Sprung ball joints carry the top plate of a small positioner. Each needs a part fixed in the plate that backs the joint's spring and holds the cap around the ball. Heights are from the ball's centre, upward.

- Plate: aluminium, from 5.2 to 8.7 mm, with an M5 x 0.5 thread right through. A sample holder lies on it, so nothing may stand out.
- Cap: the same thread, from 1.9 mm up to the plate, against which it is tightened.
- Spring: 3 mm outside, 1.8 mm inside. It stands on a loose seat at 2.6 mm and gives its 24 N at a length of 5 mm.
- The seat is 4.4 mm in diameter. Under overload it may rise only 0.1 mm before it is stopped.
- The part must be adjustable with a key from above, with the joint assembled.
- Conditions: clean air, 15 to 35 °C.
- Quantity: 120 a year, three a machine.

Plate and cap have the same thread, so one hollow stud can join them and house the spring. It is threaded M5 x 0.5 over its full 5.9 mm, with 3.4 mm in the plate and 2.5 mm in the cap. Its top stays 0.1 mm below the plate's face.

The spring stands in a 3.2 mm bore, 0.1 mm clear all round. The bore ends at a height of 7.6 mm, which gives the spring its 5 mm above the seat. The stud's lower rim is at 2.7 mm, so it also stops the seat after 0.1 mm.

A 1.5 mm hexagon goes through the 1 mm end wall for the key. It measures 1.73 mm over its corners, less than the spring's inside, so the coil still bears all round.

The wall is about 0.6 mm at the thread's root, an area of 7.1 mm². The spring's pull there is 24/7.1 = 3.4 MPa. Nickel silver turns cleanly to such a thin wall and fine thread, and needs no coating against rust.

The model, in FreeCAD:

```python
"""Socket. A hollow stud in the plate, which holds the joint's spring and takes the cap."""

import math

import FreeCAD as App
import Part
from FreeCAD import Vector

JOINT_THREAD = 5
SEAT_TOP = 2.6
SOCKET_Z, SOCKET_TOP, SOCKET_BORE, SOCKET_KEY = 2.7, 8.6, 3.2, 1.5  # under overload the seat meets the socket's nose
JOINT_FITTED = 5

socket = Part.makeCylinder(JOINT_THREAD / 2, SOCKET_TOP - SOCKET_Z, Vector(0, 0, SOCKET_Z))
socket = socket.cut(Part.makeCylinder(SOCKET_BORE / 2, SEAT_TOP + JOINT_FITTED))

corner = SOCKET_KEY / 2 / math.cos(math.pi / 6)
points = [Vector(corner * math.cos(i * math.pi / 3), corner * math.sin(i * math.pi / 3), 0) for i in range(6)]
key = Part.Face(Part.makePolygon(points + points[:1])).extrude(Vector(0, 0, SOCKET_TOP))
socket = socket.cut(key)

result = socket
Part.show(result)
```
